- The shaft of a drone's outrunner motor. It centres rotor and propeller hub, and carries 130 N of upward thrust into the bearings. Torque goes from rotor cap to hub through other screws.
- Distances run down from the rotor cap's top face.
- Rotor cap: 0 to 6 mm, bore 13.97 mm.
- Loose spacer, bore 12.1 mm: 6 to 13 mm.
- Two 6001 bearings, bore 12 mm: inner rings at 13 to 21 and 33.95 to 41.95 mm, with a spacer between.
- The whole stack is clamped from below by an M5 screw, 12 mm long, with a 2 mm washer.
- Propeller hub: sits on the cap, bore 18 mm; it comes off for service.
- Wet outdoor use. 800 a year.

Three fits on one axis decide this part, so it is turned in one piece from 420 stainless, hardened, then ground. 420 takes hardening and resists the wet.

The diameters grow upward, so the shaft drops in from above. The 12.005 mm journal passes freely through the cap and takes the bearings with a light press. Above it, a 14 mm seat presses into the cap with 0.03 mm of interference. At the top, a 17.95 mm head, 3 mm high, lies on the cap and centres the hub with 0.05 mm of play.

A groove in the seat right under the head, 1 mm wide and 0.3 mm deep, lets the head lie flat. In a plain corner a grinding wheel leaves a radius of about 0.2 mm, and the cap's bore has no chamfer to clear that. The groove is turned before hardening, and leaves 4.2 mm of full seat to grip the cap.

That head also carries the thrust: the cap pushes up under it, and the M5 screw holds the shaft down to the bearings. On the screw's stress area, 130 N / 14 mm² adds at most 9 MPa.

The shaft ends 41.6 mm down, 0.35 mm short of the lower ring. The washer therefore clamps rings and spacers, and never bottoms on the shaft.

The part in OpenSCAD (millimetres):

```openscad
// Motor shaft. z runs up, and the rotor cap's top face lies at z = 74.

$fn = 96;
eps = 0.01;

PITCH_M5 = 0.8;
LEAD_IN = 0.5;

BEARING_Z = [32, 53];
JOURNAL_D = 12.005;
CAP_TOP = 74;
CAP_JOURNAL = [14, 68.3];
PILOT_D = 17.95;
PILOT_H = 3;
SEAT_GROOVE = [1, 0.3];  // width and depth; the grinding wheel runs out in it, so that the head lies flat on the cap
SHAFT_END = BEARING_Z[0] + 0.4;  // short of the lower ring's face, so that the thrust screw clamps rings and spacers

// A blind tapped hole, going up from the origin; the thread is drawn at its major diameter.
module tapped(m, pitch, length) {
    translate([0, 0, -eps]) {
        cylinder(d = m, h = length + eps);
        cylinder(d = m - pitch, h = length + 3 * pitch + eps);
    }
}

// The journal for the bearings, a larger step for the cap, and the hub's pilot.
module shaft_profile() {
    journal = JOURNAL_D / 2;
    seat = CAP_JOURNAL[0] / 2;
    pilot = PILOT_D / 2;
    step = CAP_JOURNAL[1];
    top = CAP_TOP + PILOT_H;
    neck = seat - SEAT_GROOVE[1];
    groove = CAP_TOP - SEAT_GROOVE[0];

    polygon([
        [0, SHAFT_END],
        [journal - LEAD_IN, SHAFT_END],
        [journal, SHAFT_END + 1],
        [journal, step],
        [seat - 0.3, step],
        [seat, step + LEAD_IN],
        [seat, groove],
        [neck, groove],
        [neck, CAP_TOP],
        [pilot, CAP_TOP],
        [pilot, top - LEAD_IN],
        [pilot - LEAD_IN, top],
        [0, top]
    ]);
}

difference() {
    rotate_extrude() shaft_profile();
    translate([0, 0, SHAFT_END]) tapped(5, PITCH_M5, 12);
}
```
